A sensor behind the ankle taps the Achilles tendon and times the wave that runs down it. This part holds the tapper on the tendon and backs the pad with the pickups. The datum is the middle of its face toward the skin.

- Tapper: 11 mm wide, 7 mm deep, 18 mm high, flush with the face and centred. Its tip stands 2 mm proud, 6 mm above the datum, and its leads leave upward.
- Pickup pad: soft, 22 mm wide and 26 mm high, directly below. It has two upright holes of 3.7 mm, 13 mm apart and 2.3 mm behind the face, and must be pressed evenly onto the skin.
- An ankle strap, 32 mm wide and 3 mm thick, crosses 8 mm behind the face and must pull the part toward the skin.
- Taps must not reach the pickups through a hard path.
- Room: 30 mm wide, 20 mm deep.
- Hand-tight strap, sweat; 10 a year.

Ten small blocks a year with a pocket, a cross slot and fingers suit resin printing; milling would need several set-ups.

The body is 25 × 13 × 36 mm. Its height follows from the strap: the slot is 32.6 mm high and 3.3 mm deep, and 1.7 mm of wall remains above and below it. The tapper's pocket has 0.15 mm a side for glue and ends 1 mm in front of the slot, so the strap pulls close behind the tapper. The strap's middle lies 6 mm below the tip and 31 mm above the pad's middle, so 6/37 of its pull, about a sixth, presses the pad and the rest the tip. A 3.2 mm channel takes the leads out at the top.

Two fingers, 4 mm thick and 22 mm long, reach down into the pad's holes. They stretch the soft pad a little and press it along most of its height, yet only the pad touches the pickups.

Behind the slot the wall is just 1.7 mm, so two round posts stiffen it. Between them the back has low ribs.

The model, in build123d:

```python
"""Sensor holder. Its face is at y = 0. The strap is bonded in a slot behind the tapper, under two round posts with ribs between them."""

from build123d import *

LEFT, RIGHT = -1, 1  # the sign of x on each side of the holder
SIDES = (LEFT, RIGHT)
HOLDER_SIZE, HOLDER_CHIN, HOLDER_TUNNEL = (25, 13, 36), 2, 8  # the strap runs through the block, so far behind its face
HOLDER_POST, HOLDER_RIBS = (6, 9), (1.4, 4, 4.5, 6)  # diameter and place across; the ribs between the posts: height, width, pitch, number
TAPPER_SIZE = (11, 7, 18)
PRONG_D, PRONG_L, PRONG_AT = 4, 22, (6.5, -2.3)  # two fingers of the holder inside the pad press it onto the tendon
STRAP_W = 32
STRAP_T = 3
UP = (Align.CENTER, Align.CENTER, Align.MIN)
DOWN = (Align.CENTER, Align.CENTER, Align.MAX)

(w, deep, h), (post, x), (rib, rib_w, pitch, ribs) = HOLDER_SIZE, HOLDER_POST, HOLDER_RIBS
with BuildPart() as holder:
    Box(w, deep, h, align=(Align.CENTER, Align.MAX, Align.CENTER))
    fillet(holder.edges().filter_by(Axis.Z), 1)
    with BuildSketch(Plane.XY.offset(HOLDER_CHIN - h / 2)):
        with Locations(*((k * x, 0.5 - deep) for k in SIDES)):
            Circle(post / 2)
    extrude(amount=h - HOLDER_CHIN)
    with BuildSketch(Plane.XZ.offset(deep)):
        with GridLocations(rib_w + 1, pitch, 2, ribs):
            Rectangle(rib_w, pitch / 2)
    extrude(amount=rib)
    with Locations(*((k * PRONG_AT[0], PRONG_AT[1], -h / 2) for k in SIDES)):
        Cylinder(PRONG_D / 2, PRONG_L, align=DOWN)
    chamfer(holder.edges().group_by(Axis.Z)[0], 0.8)
    with Locations((0, -HOLDER_TUNNEL)):
        Box(2 * w, STRAP_T + 0.3, STRAP_W + 0.6, align=(Align.CENTER, Align.MAX, Align.CENTER), mode=Mode.SUBTRACT)
    Box(TAPPER_SIZE[0] + 0.3, 2 * TAPPER_SIZE[1], TAPPER_SIZE[2] + 0.3, mode=Mode.SUBTRACT)
    with Locations((0, -TAPPER_SIZE[1] / 2, 0)):
        Cylinder(1.6, h, align=UP, mode=Mode.SUBTRACT)  # for the tapper's leads

result = holder.part
```
